This part closes the drive end of a servo motor, carries its front bearing and bolts it to the machine. Distances run rearward from the mounting face.

- Machine: IEC FF100, 80 mm j6 pilot, four 7 mm holes on a 100 mm circle at 45°; flange within 100 mm square.
- Shaft seal: 47 mm outside, from -2.6 to 4.4 mm.
- Bearing 6205: 52 mm outside, from 8.5 to 23.5 mm, fitted from the rear. A plate with four M3 screws on a 58.5 mm circle at 45° holds it and must bear on the ring, not on the bell.
- Housing: face at 9.9 mm, bore 79 mm, four M4 threads at (23.2, 40.6) mm and its quarter turns, with x to the right and y up as seen from the rear. Nothing may stand above the mounting face outside the pilot.
- Loads: 573 N radial at the bearing, 500 N thrust either way, 11.1 N m.
- Hosed down, IP66, 105 °C. 12,000 a year.

The flange fills the 9.9 mm between machine and housing. That is thick for high-pressure casting, which would trap pores there, so I use gravity die-cast A356 and turn the fits.

The bearing seat and the 78.94 mm housing spigot are cut in one chucking. The pilot is then turned on that spigot, so it runs true to the shaft. A land of 44 mm bore, 4.1 mm thick, stops the seal on one side and the bearing on the other. The bearing boss is 60 mm across, which leaves about 4 mm of wall. It ends at 23.35 mm, so the ring stands 0.15 mm proud and the plate bears on it.

Four pockets between diagonal ribs take metal out inside the pilot, and the ribs are cored from the rear. The M4 heads sit in edge notches 5.6 mm deep. A 4 mm head ends 1.6 mm below the face, with 4.3 mm of metal under it. A groove in the spigot takes a 1.5 mm O-ring.

The model, in build123d:

```python
"""Front end bell."""

from math import cos, radians, sin, tan
from build123d import *

SLIP = 0.06
BEARING_PLAY = 0.02
LEAD_IN = 0.5
CAST_STOCK = 0.7
OUTER_DRAFT = 1
INNER_DRAFT = 2
BOSS_DRAFT = 3
CAST_R = 1
FLANGE, FLANGE_T, FLANGE_CORNER, FLANGE_R = 89.4, 9.9, 4, 4
BOLT_CIRCLE, BOLT_HOLE = 100, 7
PILOT_D, PILOT_BORE, PILOT_H = 80, 72, 2.7
NOSE_D, NOSE_RIB_D = 52.4, 56
RIB_W, RIB_AT = 19, 0.8
PAD_D, PAD_H, PAD_CIRCLE, PAD_SPREAD = 5, 0.4, 64.5, 9
BOSS_D, BOSS_AT = 60, 5.5
POCKET_FLOOR_AT = 17
NOTCH_R, NOTCH_DEPTH, NOTCH_SLANT, NOTCH_BLEND = 4.5, 5.6, 40, 2.2
FRONT_WALL_END, LAND_D = 20, 44  # the land stops the seal on one side and the bearing on the other
RIB_CORE_W, RIB_CORE_AT = 13.5, 7
FRONT_REGISTER = 79
O_GROOVE_W = 2
O_GROOVE_DEPTH = 1.15
O_LAND = 2
TIE_X, TIE_Y, TIE_HOLE = 23.2, 40.6, 4.5
FRONT_BEARING, FRONT_BEARING_AT = (25, 33.6, 52, 15), 8.5  # 6205
CLAMP_CIRCLE = 58.5
CLAMP_BOSS_D = 6
CLAMP_THREAD = 7
CLAMP_NIP = 0.15  # the outer ring stands this proud of its boss, so the plate bears on the narrowest one
SEAL_D = 47
SEAL_W = 7
SEAL_AT = -2.6
FRONT_BEARING_END = FRONT_BEARING_AT + FRONT_BEARING[3]
BOSS_END = FRONT_BEARING_END - CLAMP_NIP
SEAL_END = SEAL_AT + SEAL_W


def polar(r, angle):
    return r * cos(radians(angle)), r * sin(radians(angle))


def lean(depth, angle):
    return depth * tan(radians(angle))


TIE_SCREWS = [(TIE_X, TIE_Y), (-TIE_Y, TIE_X), (-TIE_X, -TIE_Y), (TIE_Y, -TIE_X)]
BOLT_HOLES = [polar(BOLT_CIRCLE / 2, 45 + 90 * k) for k in range(4)]
CLAMP_SCREWS = [polar(CLAMP_CIRCLE / 2, 45 + 90 * k) for k in range(4)]


def corners(sketch):
    """The vertices at which an outline kinks."""
    def kinks(vertex):
        spot = Vector(vertex)
        a, b = [edge % end for edge in sketch.edges() for end in (0, 1) if (edge @ end - spot).length < 1e-5]
        return abs(a.dot(b)) < 0.999
    return [vertex for vertex in sketch.vertices() if kinks(vertex)]


def section(*points):
    """Half a section to revolve about z, from (diameter, z) or (diameter, z, corner radius)."""
    with BuildSketch(Plane.XZ) as half:
        with BuildLine():
            Polyline([(p[0] / 2, p[1]) for p in points], close=True)
        make_face()
        for d, z, radius in (p for p in points if len(p) == 3):
            fillet(half.vertices().sort_by_distance((d / 2, z, 0))[0], radius)
    return half.sketch


def band(inside, outside, z0, z1):
    return section((inside, z0), (outside, z0), (outside, z1), (inside, z1))


def bore(points):
    return section((0, points[0][1]), *points, (0, points[-1][1]))


def cored(mouth, floor, angle, radius=CAST_R):
    """The room that a drafted core leaves, from the face at its mouth to a rounded floor at that z."""
    start = mouth.center().Z
    inward = Vector(0, 0, floor - start).normalized()
    with BuildPart() as room:
        extrude(mouth, abs(floor - start), dir=inward)
        draft(room.faces().sort_by(Axis.Z)[1:-1], Plane((0, 0, start), z_dir=inward), angle)
        fillet(room.edges().group_by(Axis((0, 0, 0), inward))[-1], radius)
    return room.part


FRONT_SPIGOT, FRONT_SEAT = FRONT_REGISTER - SLIP, FRONT_BEARING[2] + BEARING_PLAY / 2
FRONT_GROOVE_AT = FLANGE_T + O_LAND
PILOT_PROFILE = [(PILOT_D - 2 * LEAD_IN, -PILOT_H), (PILOT_D, LEAD_IN - PILOT_H), (PILOT_D, 0)]
FRONT_SPIGOT_PROFILE = [(FRONT_SPIGOT - 2 * LEAD_IN, FRONT_WALL_END), (FRONT_SPIGOT, FRONT_WALL_END - 2 * LEAD_IN), (FRONT_SPIGOT, FLANGE_T)]
FRONT_BORE_PROFILE = [(FRONT_SEAT + 2 * LEAD_IN, BOSS_END), (FRONT_SEAT, BOSS_END - LEAD_IN), (FRONT_SEAT, FRONT_BEARING_AT),
                      (LAND_D, FRONT_BEARING_AT), (LAND_D, SEAL_END)]
SEAL_BORE_PROFILE = [(SEAL_D + 0.6, -PILOT_H), (SEAL_D, 0.3 - PILOT_H), (SEAL_D, SEAL_END), (LAND_D, SEAL_END)]
SWING = 2 * FLANGE


def front_bell_casting():
    face, back, nose = -CAST_STOCK, FLANGE_T + CAST_STOCK, -PILOT_H - CAST_STOCK
    pilot, spigot = PILOT_D + 2 * CAST_STOCK, FRONT_REGISTER + 2 * CAST_STOCK
    with BuildPart() as casting:
        with BuildSketch(Plane.XY.offset(back)) as flange:
            Rectangle(FLANGE, FLANGE)
            chamfer(flange.vertices(), FLANGE_CORNER)
            fillet(flange.vertices(), FLANGE_R)
        extrude(amount=face - back, taper=OUTER_DRAFT)
        # Pilot ring, seal nose, spigot and bearing boss
        revolve(section((0, nose), (pilot - 0.3, nose), (pilot, face), (spigot + 0.2, back), (spigot - 0.4, FRONT_WALL_END),
                        (BOSS_D, FRONT_WALL_END, CAST_R), (BOSS_D - 0.6, BOSS_END + CAST_STOCK), (0, BOSS_END + CAST_STOCK)), Axis.Z)
        revolve(section((NOSE_RIB_D - 0.4, nose), (PILOT_BORE + 0.4, nose), (PILOT_BORE - 0.1, RIB_AT, 0.8), (NOSE_RIB_D + 0.3, RIB_AT, CAST_R)),
                Axis.Z, mode=Mode.SUBTRACT)
        # Four pockets between the diagonal ribs
        with BuildSketch(Plane.XY.offset(nose), mode=Mode.PRIVATE) as pockets:
            Circle(PILOT_BORE / 2)
            Circle(NOSE_D / 2, mode=Mode.SUBTRACT)
            for turn in (45, -45):
                Rectangle(SWING, RIB_W, rotation=turn, mode=Mode.SUBTRACT)
            fillet(corners(pockets), 2 * CAST_R)
        pocket = cored(pockets.sketch.faces().sort_by(Axis.Y)[-1], POCKET_FLOOR_AT, INNER_DRAFT)
        with PolarLocations(0, 4):
            add(pocket, mode=Mode.SUBTRACT)
        revolve(section((0, BOSS_AT), (BOSS_D, BOSS_AT, CAST_R), (BOSS_D + 0.8, POCKET_FLOOR_AT + 1), (0, POCKET_FLOOR_AT + 1)), Axis.Z)
        # The ribs carry bosses for the clamp's screws and are cored from behind
        with BuildSketch(Plane.XY.offset(FRONT_WALL_END)):
            with Locations(CLAMP_SCREWS):
                Circle(CLAMP_BOSS_D / 2)
        extrude(amount=BOSS_END + CAST_STOCK - FRONT_WALL_END, taper=BOSS_DRAFT)
        with BuildSketch(Plane.XY.offset(FRONT_WALL_END), mode=Mode.PRIVATE) as hollows:
            for turn in (45, -45):
                Rectangle(SWING, RIB_CORE_W, rotation=turn)
            Circle(PILOT_BORE / 2, mode=Mode.INTERSECT)
            Circle(BOSS_D / 2 + 1.2 * CAST_R, mode=Mode.SUBTRACT)
            with Locations(CLAMP_SCREWS):
                Circle(CLAMP_BOSS_D / 2 + 0.2, mode=Mode.SUBTRACT)
            fillet(corners(hollows), 1.8 * CAST_R)
        hollow = cored(hollows.sketch.faces()[0], RIB_CORE_AT, INNER_DRAFT)
        with PolarLocations(0, 4):
            add(hollow, mode=Mode.SUBTRACT)
        # Ejector pads
        with BuildSketch(Plane.XY.offset(RIB_AT)):
            for side in (1, -1):
                with PolarLocations(PAD_CIRCLE / 2, 4, 45 + side * PAD_SPREAD):
                    Circle(PAD_D / 2)
        extrude(amount=-PAD_H, taper=10)
        # Notches for the end bell screws' heads, with one square and one slanted flank
        with BuildSketch(Plane.XY.offset(face), mode=Mode.PRIVATE) as mouth:
            with BuildLine():
                bend = CenterArc((TIE_X, TIE_Y), NOTCH_R, 0, NOTCH_SLANT - 180)
                edge = FLANGE / 2 + 3
                rise = edge - (bend @ 1).Y
                flank = Line(bend @ 0, (TIE_X + NOTCH_R, FLANGE / 2 - NOTCH_BLEND))
                blend = JernArc(flank @ 1, (0, 1), NOTCH_BLEND, -60)
                run_out = PolarLine(blend @ 1, 4, direction=blend % 1)
                Polyline(run_out @ 1, ((run_out @ 1).X, edge), bend @ 1 + (-lean(rise, NOTCH_SLANT), rise), bend @ 1)
            make_face()
        notch = cored(mouth.sketch.face(), NOTCH_DEPTH, BOSS_DRAFT, CAST_R / 2)
        with PolarLocations(0, 4):
            add(notch, mode=Mode.SUBTRACT)
        # Cored bore and bolt holes
        seal, land, seat = (size - 3 * CAST_STOCK for size in (SEAL_D, LAND_D, FRONT_BEARING[2]))
        revolve(bore([(seal + 0.6, nose), (seal, SEAL_END - CAST_STOCK, 0.8), (land + 0.4, SEAL_END - CAST_STOCK), (land - 0.1, FRONT_BEARING_AT + CAST_STOCK),
                      (seat - 0.4, FRONT_BEARING_AT + CAST_STOCK, 0.8), (seat + 0.7, BOSS_END + CAST_STOCK)]), Axis.Z, mode=Mode.SUBTRACT)
        with BuildSketch(Plane.XY.offset(face)):
            with Locations(BOLT_HOLES):
                Circle(BOLT_HOLE / 2 - CAST_STOCK)
        extrude(amount=back - face, taper=BOSS_DRAFT, mode=Mode.SUBTRACT)
    return casting.part


casting = front_bell_casting()
with BuildPart() as bell:
    add(casting)
    revolve(section((0, -PILOT_H), *PILOT_PROFILE, (SWING, 0), (SWING, -2 * PILOT_H), (0, -2 * PILOT_H)), Axis.Z, mode=Mode.SUBTRACT)
    revolve(section(*FRONT_SPIGOT_PROFILE, (SWING, FLANGE_T), (SWING, FRONT_WALL_END)), Axis.Z, mode=Mode.SUBTRACT)
    split(bisect_by=Plane.XY.offset(BOSS_END), keep=Keep.BOTTOM)
    revolve(bore(FRONT_BORE_PROFILE), Axis.Z, mode=Mode.SUBTRACT)
    revolve(bore(SEAL_BORE_PROFILE), Axis.Z, mode=Mode.SUBTRACT)
    revolve(band(FRONT_REGISTER - 2 * O_GROOVE_DEPTH, SWING, FRONT_GROOVE_AT, FRONT_GROOVE_AT + O_GROOVE_W), Axis.Z, mode=Mode.SUBTRACT)
    with Locations(BOLT_HOLES):
        Hole(BOLT_HOLE / 2)
    with Locations(TIE_SCREWS):
        Hole(TIE_HOLE / 2)
    with Locations([(x, y, BOSS_END) for x, y in CLAMP_SCREWS]):
        Hole(1.5, CLAMP_THREAD)

result = bell.part
```
